Design the shaft that takes up to 20 Nm at 900 rpm from a nutrunner's gear to a sliding bit coupling. Taking the front face of its bearings as datum, two ball bearings 12 x 24 x 6 mm sit side by side behind it; a 5 mm cross pin, 53 mm ahead, drives the coupling, whose 12 mm bore slides 25 mm on the shaft and closes 59.5 mm ahead at its rearmost. The gear's carrier has a 10 mm hexagon socket from 161 to 173.5 mm behind the datum and must be free to float, and on the way there the shaft passes through a 13 mm bore. Through the pin, the coupling's spring pulls the shaft forward with about 18 N, and 150 are needed a year.

One 12 mm diameter suits the bearings, the coupling and the 13 mm passage, so the shaft is nearly plain: 232 mm long, from 59 mm ahead of the datum to 173 mm behind.

The front 59 mm is ground to 11.96 mm so that the coupling slides and the bearings pass over freely. From the datum back it is 12.01 mm, which grips their inner rings. A clip in a 9 mm groove behind them takes the forward pull of 18 N.

That groove is also the weakest plain section: 16 x 20,000 / (π x 9³) = 140 MPa at 20 Nm. I use 42CrMo4, hardened, which also resists wear under the coupling.

The rear 12 mm is milled to a 9.9 mm hexagon. Its 0.1 mm of play lets the gear carrier find its own centre. The pin hole is 4.98 mm, for a press fit, and 6 mm from the front end. At 20 Nm the length between pin and hexagon twists about 1.5 degrees.

The model, in build123d:

```python
"""Output spindle, along x from its front end to the rear. The front face of its bearings, the brief's datum, is at x = 59.

Constants that end in _X are places in the whole machine, where the shaft's front end is at 300.
"""

import math
from dataclasses import dataclass, field
from build123d import *

REAR = (1, 0, 0)
DOWN = (0, 0, -1)
PITCH = {2: 0.4, 2.5: 0.45, 3: 0.5, 4: 0.7, 5: 0.8, 6: 1, 8: 1.25}
LEAD_IN = 0.3
SLIP = 0.04  # off a shaft that slips or runs in its bore
GRIP = 0.02  # off the reamer of a hole that holds a dowel
SPINDLE_FIT = 0.01
BIT_STROKE = 25  # how far the coupling slides back on the shaft, against its spring
TOOL_X = 357
BIT_X = 5
BIT_L = 269
BIT_HEX_L = 11.5
COUPLING_X = BIT_X + BIT_L - BIT_HEX_L - 1
COUPLING_SOCKET = 13
DRIVE_PIN_D = 5
DRIVE_PIN_AT = 6
BEARING_X = TOOL_X + 2
SPINDLE_X, SPINDLE_L, SPINDLE_D, SPINDLE_HEX, SPINDLE_HEX_L = COUPLING_X + COUPLING_SOCKET + BIT_STROKE + 0.5, 232, 12, 10, 12
HEX_PLAY = 0.1  # off the spindle's hexagon, which floats in the gear's carrier


def outline(corners, plane=Plane.XY):
    """A polygon; a third number on a corner is its radius, or its chamfer if negative."""
    with BuildSketch(plane) as sketch:
        Polygon(*[c[:2] for c in corners], align=None)
        for u, v, size in (c for c in corners if len(c) == 3 and c[2]):
            corner = sketch.vertices().sort_by_distance((u, v, 0))[0]
            fillet(corner, size) if size > 0 else chamfer(corner, -size)
    return sketch.sketch


def rectangle(u0, u1, v0, v1, corner=0):
    return [(u0, v0, corner), (u1, v0, corner), (u1, v1, corner), (u0, v1, corner)]


def hexagon(flats):
    r = flats / math.sqrt(3)
    return [(r * math.cos(math.radians(a)), r * math.sin(math.radians(a))) for a in range(0, 360, 60)]


def boss(d, start, way, length, mode=Mode.ADD):
    with Locations(Plane(start, z_dir=way)):
        Cylinder(d / 2, length, align=(Align.CENTER, Align.CENTER, Align.MIN), mode=mode)


@dataclass
class Holes:
    """Like holes: their mouths, the way in, and the size; a thread is drawn at its major diameter."""
    name: str
    at: list
    way: tuple
    d: float
    depth: float
    kind: str = "drill"  # drill, flat, tap or ream
    through: bool = False
    counterbore: tuple = (0, 0)
    countersink: float = 0
    pitch: float = 0

    def __post_init__(self):
        if self.kind == "tap":
            self.pitch = self.pitch or PITCH[self.d]
        if self.kind == "ream":
            self.countersink = round(self.d + 2 * LEAD_IN, 1)

    @property
    def core(self):
        """The drill that goes before the tap or reamer."""
        return round((self.d - {"tap": self.pitch, "ream": 0.2 if self.d < 10 else 0.3}.get(self.kind, 0)) * 20) / 20

    @property
    def drilled(self):
        return self.depth + (0 if self.through else {"tap": 2 * self.pitch, "ream": 0.6}.get(self.kind, 0))

    def seats(self, place, sunk=0.0):
        """Where a fastener's head bears."""
        way = Vector(self.way)
        return [place * Plane(Vector(p) + way * (self.counterbore[1] + sunk), z_dir=-way).location for p in self.at]


def drill(*groups):
    for holes in groups:
        for mouth in holes.at:
            boss(holes.d, mouth, holes.way, holes.depth, Mode.SUBTRACT)
            if holes.drilled > holes.depth:
                boss(holes.core, mouth, holes.way, holes.drilled, Mode.SUBTRACT)
            if holes.counterbore[0]:
                boss(holes.counterbore[0], mouth, holes.way, holes.counterbore[1], Mode.SUBTRACT)
            if holes.countersink:
                with Locations(Plane(mouth, z_dir=holes.way)):
                    Cone(holes.countersink / 2, 0, holes.countersink / 2, align=(Align.CENTER, Align.CENTER, Align.MIN), mode=Mode.SUBTRACT)


@dataclass
class Turned:
    """A round piece along x: outside and inside as (x, diameter, corner), grooves as (from, to, diameter), threads as (from, to, diameter, pitch)."""
    outside: list
    inside: list = field(default_factory=list)
    grooves: list = field(default_factory=list)
    recesses: list = field(default_factory=list)
    male: list = field(default_factory=list)
    female: list = field(default_factory=list)

    @property
    def length(self):
        return self.outside[-1][0] - self.outside[0][0]

    def section(self):
        inside = self.inside or [(self.outside[0][0], 0), (self.outside[-1][0], 0)]
        return outline([(x, d / 2, *corner) for x, d, *corner in self.outside + inside[::-1]])

    @property
    def threads(self):
        return [{"male": male, "d": d, "pitch": pitch, "from": [a, 0, 0], "to": [b, 0, 0]} for male, group in ((True, self.male), (False, self.female)) for a, b, d, pitch in group]


def turn(shape):
    revolve(shape.section(), Axis.X)
    for x0, x1, d in shape.grooves:
        revolve(outline(rectangle(x0, x1, d / 2, d)), Axis.X, mode=Mode.SUBTRACT)
    for x0, x1, d in shape.recesses:
        boss(d, (x0, 0, 0), REAR, x1 - x0, Mode.SUBTRACT)


CLIP_T, CLIP_GROOVE = 1.1, 9  # DIN 6799 9
SPINDLE_SEAT_D = SPINDLE_D + SPINDLE_FIT
SPINDLE_NOSE, SPINDLE_CLIP = BEARING_X - SPINDLE_X, BEARING_X - SPINDLE_X + 12
SPINDLE = Turned([(0, SPINDLE_D - SLIP, -0.6), (SPINDLE_NOSE, SPINDLE_D - SLIP), (SPINDLE_NOSE, SPINDLE_SEAT_D), (SPINDLE_L, SPINDLE_SEAT_D, -0.6)], grooves=[(SPINDLE_CLIP, SPINDLE_CLIP + CLIP_T + 0.05, CLIP_GROOVE)])
SPINDLE_HOLES = {"pin": Holes("drive pin", [(DRIVE_PIN_AT, 0, SPINDLE_D / 2)], DOWN, DRIVE_PIN_D - GRIP, SPINDLE_D, through=True)}

with BuildPart() as spindle:
    turn(SPINDLE)
    with BuildSketch(Plane.YZ.offset(SPINDLE_L)):
        Circle(SPINDLE_D)
        add(outline(hexagon(SPINDLE_HEX - HEX_PLAY)), mode=Mode.SUBTRACT)
    extrude(amount=-SPINDLE_HEX_L, mode=Mode.SUBTRACT)
    drill(*SPINDLE_HOLES.values())

result = spindle.part
```
